The electronics of a spraying drone sit in its nose. This is the lower half of the housing.

Datum: on the ground under the rear frame beam; x to starboard, y forward, z up, in mm.

1. It bolts to a beam face through (0, 653, 576), whose normal points forward and 23° up. Measured on that face from this point: M5 bolts at (±45, ±17), ways of 16 at x = ±22 and 25 at x = ±108, and 25 at (±98, -52).
2. A shelf flange clamps it from inside at those bolts. The shelf is 120 wide, at z = 536, and reaches y = 828.
3. The cover meets it at z = 620, with front corners at (±46, 912), (±128, 858) and (±222, 768). 4.2 mm tapping screws come down at (±38, 893) and up at (±190, 756). The tub carries the cover, which weighs about 1.3 kg with its antennas, dome and 0.52 kg radar.
4. M12 studs: cameras at (±184, 830, 592), facing 38° forward of sideways and 6° down; a lamp at (0, 826, 506), facing down.
5. A 20 mm cable hole at (0, 716, 506).
6. Sun, rain and chemicals; 20,000 a year.

The tub keeps rain off and holds light sensors and the cover, and a thin shell is enough for that. All together, about 1.9 kg hangs 0.13 m ahead of the beam, which makes 7.3 N m at 3 g. Over the back wall's height of 124 mm that is a push of 59 N at its lower edge, 46 mm below the beam that backs the wall. It bends a strip 120 mm wide and 2.5 mm thick with 22 MPa, under half of ASA's yield strength. I mould it in ASA because it stays outdoors, and ASA keeps its strength and colour in sunlight without paint. It stands water and diluted spray, but aromatic solvents in some concentrates can craze it where screws stress it. Spills must be rinsed off at once, and a trial of screwed samples in those concentrates is still open.

The wall is 2.5 mm throughout. The beam's bolts hold it between two metal faces, and hang the heavy shelf on the beam. Through plain 5.5 mm holes their whole pull would go into the plastic: about 4 kN on 85 mm² under each head is 47 MPa, which is ASA's yield strength, so the wall would creep and the bolts work loose. The four bolt holes are therefore 8.2 mm wide, for sleeves of 6061-T6 aluminium, 8 mm outside, 5.5 mm inside and 2.5 mm long, that take the pull. It loads their 26.5 mm² with 151 MPa, and they yield at about 276. The body is faceted, with 6 mm edges, and tapers down from the rim at z = 620, so it leaves a two-part mould without slides. Two bulges at the rim give the cameras flat seats at their own angles.

The ten holes in the back wall would need a slide, and the two for the cameras one each, so they are drilled in a jig afterwards. The screws coming up sit in wells 8.8 mm wide that bring their heads close to the joint. Those coming down bite into 8.2 mm bosses with 3.4 mm cores. The roots of wells and bosses have a 1.25 mm radius.

The joint with the cover has no seal, so the floor has two 6 mm drain holes, at (±90, 700). Without them, water that gets in could stand 2 mm deep, up to the rim of the grommet in the floor's cable hole, before it ran out along the leads there.

The part in CadQuery (millimetres):

```python
"""Nose tub."""

import math
from itertools import combinations
import cadquery as cq

WALL = 2.5                                    # moulded shells
BLEND = WALL / 2                              # their inside corners
CLEAR = {3: 3.4, 4: 4.5, 5: 5.5, 6: 6.6, 8: 9}
SLEEVE = {4: 6, 5: 8, 6: 9}                   # metal sleeves that keep screws from crushing the wall
SIDES = (1, -1)                               # starboard, port
FRAME_ORIGIN, FRAME_SLOPE = (0, 18, 306), 23
BEAM_W = 30
FRONT_Y = 675
CABLE_WAY = 25
NOSE_Z = 620
NOSE_EDGE, POD_BLEND = 6, 1
NOSE_SCREWS = {1: (38, 893), -1: (190, 756)}     # from above at the tip, from below at the back
CAMERA_AT, CAMERA_TURN, CAMERA_LEAN = (184, 830, 592), 38, 6
NOSE_BOLTS = [(45 * i, 17 * k) for i in SIDES for k in SIDES]
NOSE_WAYS = [(x * s, d) for x, d in ((22, 16), (108, CABLE_WAY)) for s in SIDES]
UNDER_WAY = (98, -52)                         # where the rear arms' cables enter the nose
FRAME = cq.Location(FRAME_ORIGIN, (1, 0, 0), FRAME_SLOPE)
Y, Z = cq.Vector(0, 1, 0), cq.Vector(0, 0, 1)


def tan(degrees):
    return math.tan(math.radians(degrees))


def point(place, *p):
    return cq.Vector((place * cq.Location(cq.Vector(*p))).toTuple()[0])


def way(place, d):
    return (point(place, *d.toTuple()) - point(place, 0, 0, 0)).normalized()


def flipped(p, side):
    p = cq.Vector(p)
    return cq.Vector(p.x * side, p.y, p.z)


def post(x, y, z0, z1, d, draft=0):
    length, at, along = abs(z1 - z0), cq.Vector(x, y, z0), cq.Vector(0, 0, z1 - z0)
    if draft:
        return cq.Workplane(obj=cq.Solid.makeCone(d / 2, d / 2 - length * tan(draft), length, at, along))
    return cq.Workplane(obj=cq.Solid.makeCylinder(d / 2, length, at, along))


def faceted(corners, radius, wall=0, run_on=None):
    """The convex body through corners and their mirror images, its edges rounded. With wall: the room inside it.
    run_on: the direction of a face that is left open; the body goes on past it."""
    pts = {(round(s * p[0], 4) + 0.0, p[1], p[2]) for p in corners for s in SIDES}
    pts, planes = [cq.Vector(*p) for p in sorted(pts)], []
    for a, b, c in combinations(pts, 3):
        across = (b - a).cross(c - a)
        if across.Length <= 1:
            continue
        for n in (across.normalized(), across.normalized() * -1):
            if all(n.dot(p - a) < 1e-3 for p in pts) and all((n - m).Length > 1e-3 for m, _ in planes):
                planes.append((n, n.dot(a) + (2 * radius if run_on and n.dot(run_on) > 0.9999 else 0)))
    core = cq.Workplane().box(4000, 4000, 4000)
    for n, d in planes:
        beyond = cq.Workplane(cq.Plane(n * (d - radius), normal=n)).box(8000, 8000, 8000, centered=(True, True, False))
        core = core.cut(beyond)
    shells = core.solids().val().shell([], radius - wall).Shells()
    return cq.Solid.makeSolid(max(shells, key=lambda shell: shell.BoundingBox().DiagonalLength))


def inside_corner(solid, place):
    """The edge nearest a place where two faces meet in an inside corner."""
    def is_inside_corner(edge):
        faces = edge.ancestors(solid, "Face").Faces()
        if len(faces) != 2:
            return False
        middle = edge.positionAt(0.5)
        a, b = [face.normalAt(middle) for face in faces]
        return math.degrees(a.getAngle(b)) > 2 and solid.isInside(middle + (a - b).normalized() * 0.1)

    edges = [edge for edge in solid.Edges() if edge.Length() > 0.001]
    edges.sort(key=lambda edge: (edge.positionAt(0.5) - cq.Vector(place)).Length)
    return next(edge for edge in edges if is_inside_corner(edge))


def blend(body, radius, *places):
    """Rounds the inside corner that lies nearest each place, from end to end."""
    for place in places:
        body = body.newObject([inside_corner(body.val(), place)]).fillet(radius)
    return body


NOSE_BACK = FRONT_Y + BEAM_W / 2


def on_front_beam(x, z):
    """The point of the front beam's front face at that height."""
    foot = point(FRAME, x, NOSE_BACK, 0)
    return x, foot.y - (z - foot.z) * tan(FRAME_SLOPE), z


NOSE_RIM = [(46, 912, NOSE_Z), (128, 858, NOSE_Z), (222, 768, NOSE_Z)]
NOSE_LOWER = [*NOSE_RIM, (222, 745, NOSE_Z), on_front_beam(134, NOSE_Z), on_front_beam(126, 506), (56, 858, 512), (112, 822, 520), (206, 760, 540), (206, 745, 540), (50, 842, 506)]
CAMERA = cq.Location(CAMERA_AT) * cq.Location((0, 0, 0), (0, 0, 1), CAMERA_TURN) * cq.Location((0, 0, 0), (0, 1, 0), 90 + CAMERA_LEAN)
POD_Z = 566


def camera_pod(top, low):
    """Corners of the two bulges that carry the side cameras, between two heights."""
    level = cq.Location((CAMERA_AT[0], CAMERA_AT[1], 0), (0, 0, 1), CAMERA_TURN)
    corners = []
    for z in (top, low):
        lean = (z - CAMERA_AT[2]) * tan(CAMERA_LEAN)
        corners += [point(level, lean, s * (27 - (NOSE_Z - z) * 0.08), z).toTuple() for s in SIDES]
        corners.append((70, 884 - (NOSE_Z - z) * 0.4, z))
    return corners


def nose_body(wall):
    pods = camera_pod(NOSE_Z, POD_Z) + [(100, 770, NOSE_Z), (100, 775, POD_Z)]
    below_rim = cq.Workplane(origin=(0, 500, NOSE_Z - 200)).box(600, 500, 200, centered=(True, False, False))
    body = (
        cq.Workplane(obj=faceted(NOSE_LOWER, NOSE_EDGE, wall, Z))
        .union(cq.Workplane(obj=faceted(pods, NOSE_EDGE, wall, Z)))
        .intersect(below_rim)
    )
    if not wall:
        body = blend(body, POD_BLEND, *((k * 142, 825, POD_Z) for k in SIDES))
    return body


COVER_SCREWS = {up: [(s * x, y) for s in SIDES] for up, (x, y) in NOSE_SCREWS.items()}
RTK_STUD = 12


def screw_seats(shell, room):
    """Wells for the screws that go in from this shell, and bosses for those that come from the other."""
    far, skin = NOSE_Z - 120, nose_body(WALL / 2)
    for d, places in ((13.4, COVER_SCREWS[-1]), (8.2, COVER_SCREWS[1])):
        for p in places:
            shell = shell.union(post(*p, NOSE_Z, far, d, -0.7).intersect(skin))
    for p in COVER_SCREWS[-1] + COVER_SCREWS[1]:
        line = cq.Edge.makeLine(cq.Vector(*p, NOSE_Z), cq.Vector(*p, far))
        root = min(v.Z for v in line.intersect(room.val()).Vertices())
        shell = blend(shell, BLEND, (*p, root))
    for p in COVER_SCREWS[-1]:
        shell = shell.cut(post(*p, NOSE_Z - WALL, far, 8.8, -0.7))
        shell = shell.cut(post(*p, NOSE_Z + 1, NOSE_Z - (WALL + 1), CLEAR[4]))
    for p in COVER_SCREWS[1]:
        shell = shell.cut(post(*p, NOSE_Z, far, 3.4, 0.6).intersect(room))
    return shell


def drill(body, holes):
    for at, along, d, depth in holes:
        r = d / 2
        bit = (
            cq.Workplane("XZ")
            .polyline([(0, -1), (r, -1), (r, depth), (0, depth + 0.6 * r)])
            .close()
            .revolve(360, (0, 0, 0), (0, 1, 0))
        )
        place = cq.Plane(cq.Vector(at), normal=along).location
        body = body.cut(cq.Workplane(obj=bit.val().moved(place)))
    return body


LAMP, BELLY_WAY = (0, 826, 506), (0, 716, 506)
INWARD = way(FRAME, Y)
TUB_HOLES = ([(point(FRAME, x, NOSE_BACK, 0), INWARD, d, 5) for x, d in NOSE_WAYS]
             + [(point(FRAME, x, NOSE_BACK, z), INWARD, SLEEVE[5] + 0.2, 5) for x, z in NOSE_BOLTS]
             + [(flipped(CAMERA_AT, s), flipped(way(CAMERA, Z * -1), s), RTK_STUD + 0.4, 5) for s in SIDES]
             + [(LAMP, Z, RTK_STUD + 0.4, 5), (BELLY_WAY, Z, 20, 8)]
             + [(point(FRAME, s * UNDER_WAY[0], NOSE_BACK, UNDER_WAY[1]), INWARD, CABLE_WAY, 5) for s in SIDES]
             + [((s * 90, 700, 506), Z, 6, 5) for s in SIDES])       # the floor's drains

room = nose_body(WALL)
tub = nose_body(0).cut(room)
tub = screw_seats(tub, room)
tub = drill(tub, TUB_HOLES)

result = tub
```
